Design the outer wall of a side pod on a combat robot. Two are needed a year. It closes the pod between floor and lid, which are 83 mm apart, and is welded to the floor.

Datum: middle of the base, on the floor's top face. The wall's outside runs through (-252, 133.5), (-252, 217), (-134, 335), (134, 335), (252, 217) and (252, 133.5) mm; floor and lid will follow your corner rounding.

On the middle of each slanting face, 27 mm up, a wheel's bearing block sits against the inside. Its 44 mm boss passes through the wall, and four M5 screws on a 40 mm square hold it. The block is screwed to the floor as well. A wheel can take a blow of 1.5 kN. At the rear end, up to y 160, a flat tie to the body's rear plate is welded on the outside.

Opponents will ram the wall. It is painted, with upright bare-metal lines as decoration. Weight is very tight.

The wall is one strip of 2 mm 5052-H32, laser cut flat and then rolled at four corners. One strip leaves no corner seams to weld, and 5052 both bends and welds well. I take 25 mm inside radius: it is gentle on the sheet and gives a rammed corner no sharp edge.

The strip is 83 mm high, so it fills the space from floor to lid. Each slanting face has a 44.5 mm hole, which leaves the boss 0.25 mm all round, and four 5.5 mm holes for the M5 screws. The block clamps flat on the sheet there and stiffens it, and its floor screws share the wheel's blow.

The decorative lines are engraved 0.3 mm deep. Some lie close to the bends, and slots cut right through would let the sheet fold there instead of rolling. The price of 2 mm is that the wall dents; the weight allows no more.

The part in build123d (millimetres):

```python
"""Pod wall, drawn at negative y; half a turn about z brings it to the brief's place."""

from build123d import *

GROUND_CLEAR = 11
SHEET = 2
DECK = GROUND_CLEAR + SHEET
LID_Z = 96
BASE_L, BASE_W, CORNER, WALL_R = 252, 335, 118, 25
POD_IN = 133.5
SIDE_POSTS, CORNER_POST, END_POSTS = (45, 113), 48, (148, 196)
LINE_W, SEAM_W, SEAM_AT, ENGRAVED = 2.5, 4, 62, 0.3
CLEAR = {3: 3.4, 4: 4.5, 5: 5.5, 6: 6.6}
WHEEL_R = 40
AXLE_HOLE = 44.5
PLATE_BOLT = 20


def beside(points, distance):
    """The polyline that runs at this distance to the left of another."""
    normals = [Vector(a.Y - b.Y, b.X - a.X).normalized() for a, b in zip(points, points[1:])]
    return [p + (m + n) * (distance / (1 + m.dot(n))) for p, m, n in zip(points, normals[:1] + normals, normals + normals[-1:])]


def folded(path, radii, thickness, width):
    """A strip bent along its middle line; radii are the inner ones."""
    with BuildPart() as strip:
        with BuildSketch():
            with BuildLine():
                FilletPolyline(*path, radius=[r + thickness / 2 for r in radii])
            trace(line_width=thickness)
        extrude(amount=width, dir=(0, 0, 1))
    return strip.part


SIDES = (-1, 1)
POD_EDGE = [Vector(-BASE_L, -POD_IN), Vector(-BASE_L, CORNER - BASE_W), Vector(CORNER - BASE_L, -BASE_W), Vector(BASE_L - CORNER, -BASE_W), Vector(BASE_L, CORNER - BASE_W), Vector(BASE_L, -POD_IN)]
WALL_PATH, WALL_H = beside(POD_EDGE, SHEET / 2), LID_Z - DECK


def on_wall(facet, offset):
    """Plane on the outside of the near pod's wall, offset from the middle of a facet; z points outward, y up."""
    a, b = POD_EDGE[facet], POD_EDGE[facet + 1]
    way = (b - a).normalized()
    return Plane((a + b) / 2 + way * offset, x_dir=way, z_dir=(way.Y, -way.X, 0))


END_MIDDLE = (POD_IN + BASE_W - CORNER) / 2
POST_STATIONS = [*[(0, y - END_MIDDLE) for y in END_POSTS], *[(f, s * CORNER_POST) for f in (1, 3) for s in SIDES], *[(2, s * x) for x in SIDE_POSTS for s in SIDES], *[(4, END_MIDDLE - y) for y in END_POSTS]]
WALL_LINES = [*[(f, at, 42 if (f, abs(at)) == (2, SIDE_POSTS[0]) else 8, WALL_H - 6, LINE_W) for f, at in POST_STATIONS], (2, 0, 8, 44, LINE_W), (1, -SEAM_AT, 5, WALL_H - 5, SEAM_W), (3, SEAM_AT, 5, WALL_H - 5, SEAM_W)]
WHEEL_FACETS = (3, 1)
PLATE_BOLTS = [(x * PLATE_BOLT, y * PLATE_BOLT) for x in SIDES for y in SIDES]

with BuildPart() as wall:
    add(folded(WALL_PATH, [WALL_R] * 4, SHEET, WALL_H))
    for facet, offset, low, high, width in WALL_LINES:
        with BuildSketch(on_wall(facet, offset)):
            with Locations((0, (low + high) / 2)):
                Rectangle(width, high - low)
        extrude(amount=-ENGRAVED, mode=Mode.SUBTRACT)
    with Locations(*[Location(on_wall(f, 0)) * Pos(0, WHEEL_R - DECK) for f in WHEEL_FACETS]):
        Hole(AXLE_HOLE / 2, SHEET)
        with Locations(*PLATE_BOLTS):
            Hole(CLEAR[5] / 2, SHEET)

result = wall.part
```
